The tray of a self-balancing toy robot slopes by up to 20 degrees toward the robot when it carries 100 g. Pads on its floor must keep the load from sliding; this is the front left one. Measured from the tray's centre, x to the left and y toward the robot, in mm:
- The flat floor is an ellipse, about 46 by 38 in half axes, of polycarbonate. The rim stands 2.8 above it.
- A round pad, 21 across, lies at (0, −8). Another pad fills x 24.5 to 37, y −6 to 13.
- A matching pad lies on the right, so this one stays at x 5 or more.
- The load must still rest below the rim's edge.
- It has to stay stuck when wiped with a damp cloth.
- 100,000 a year.

At 20 degrees the load needs a friction of tan 20 = 0.36. Plastic on plastic can't be relied on for that, but rubber can. EPDM sheet with an adhesive back needs no feature in the tray and no separate glue.

The sheet is 1.5 mm thick, which leaves 1.3 mm of rim above the pad as a last stop. A flat shape from sheet asks only for a steel-rule die, far cheaper than a rubber mould.

The outline is a bent wedge, 20 mm long and 14 mm deep, that follows the front of the floor. It lies about 7 mm from the round pad, so the pads read as separate marks and a cloth gets between them. Corners are rounded to 1.2 mm, because a sharp corner is where a pad starts to peel. Only one face is sticky, so the piece can't be turned over for use on the right.

The model, in CadQuery:

```python
"""Front pad. Its origin lies on the tray's floor at (16.5, -21.5) from the tray's centre, with x and y as in the brief; the sticky face is at z = 0."""

import cadquery as cq

PAD_T = 1.5
FRONT_PAD = ((-9.5, -7), (-1, -5.5), (10.5, 3.5), (9, 7), (1, 5), (-9.5, -2.5))

result = (
    cq.Workplane("XY")
    .polyline(FRONT_PAD)
    .close()
    .extrude(PAD_T)
    .edges("|Z")
    .fillet(1.2)
)
```
